This housing covers a solenoid valve on a gas block and returns the coil's magnetic flux. Heights run from the block's top, sideways sizes from the valve axis.

- Block: 39.5 mm wide, ending 14.2 mm to the left. A cover stands 14.6 mm to the right.
- Flange: 24.8 mm along the block, 34 mm across, 10 mm high, with screw heads to 13 mm.
- Flux ring: 24.85 mm diameter, from 17.5 to 25.5 mm. Above it, a 24.5 mm coil and a spring washer that bears upwards at 68.5 mm.
- Core: 13 mm diameter, 5 mm bore, top at 71.6 mm. Flux must pass into it.
- A 1/4-28 stud rises from the core to 81.5 mm. Its 9.5 mm nut, 3.8 mm high, pulls the housing onto the block with 470 N; 3.7 mm of stud must show above.
- Coil leads, already laid, leave to the right 17 mm up.
- Dry air, 5 to 50 °C; 2,000 a year.

The housing is part of the magnet, so it is mild steel S235. It stays outside the gas, and chrome plating protects it. It is milled from bar and bored from below.

The top lies at 81.5 - 3.8 - 3.7 = 74 mm. A 25 mm bore leaves 0.075 mm round the flux ring. At the top a 13.2 mm bore surrounds the core's last 3.1 mm with 0.1 mm of gap. It ends 0.4 mm above the core, so the nut seats the housing on the block and not on the core.

Outside it measures 28.4 x 39.5 mm. The walls beside the bore are only 1.7 mm thick along the line, but 7.25 mm across it. Together they give about 630 mm² for flux, against 113 mm² in the core.

The roof under the nut is 2 mm thick and sees 470/(π x 9.5 x 2) = 8 MPa in shear. A pocket 14 mm deep clears flange and screw heads. The window, 8 mm wide and 23 mm high, is open below, so the housing drops over the laid leads.

The model, in FreeCAD:

```python
"""Valve housing."""

import FreeCAD as App
import Part
from FreeCAD import Vector

BLOCK_W = 39.5  # also the depth of housing and cover; the press needs so much to draw the cover's height
HOUSING_L, HOUSING_H, HOUSING_R, HOUSING_EDGE = 28.4, 74, 2, 0.4  # the nut seats it on the block, which takes its knocks
STUD_HOLE = 6.6
SKIRT_WALL, SKIRT_DEPTH, SKIRT_R = 1.5, 14, 4.2  # hides the flange
COIL_BORE, COIL_DEPTH, POLE_BORE, POLE_DEPTH = 25, 68.5, 13.2, 72
WINDOW_W, WINDOW_H = 8, 23  # in housing and cover; it ends above the bend of the coil's leads


def rounded_box(length, width, height, radius):
    box = Part.makeBox(length, width, height, Vector(-length / 2, -width / 2, 0))
    upright = [e for e in box.Edges if abs(e.CenterOfMass.z - height / 2) < 0.01]
    return box.makeFillet(radius, upright)


housing = rounded_box(HOUSING_L, BLOCK_W, HOUSING_H, HOUSING_R)
rims = [e for e in housing.Edges if abs(e.CenterOfMass.z - HOUSING_H / 2) > HOUSING_H / 2 - 0.01]
housing = housing.makeChamfer(HOUSING_EDGE, rims)
housing = housing.cut(rounded_box(HOUSING_L - 2 * SKIRT_WALL, BLOCK_W - 2 * SKIRT_WALL, SKIRT_DEPTH, SKIRT_R))
housing = housing.cut(Part.makeCylinder(COIL_BORE / 2, COIL_DEPTH))
housing = housing.cut(Part.makeCylinder(POLE_BORE / 2, POLE_DEPTH))
housing = housing.cut(Part.makeCylinder(STUD_HOLE / 2, HOUSING_H + 1))
housing = housing.cut(Part.makeBox(HOUSING_L, WINDOW_W, WINDOW_H, Vector(0, -WINDOW_W / 2, 0)))

result = housing
Part.show(result)
```
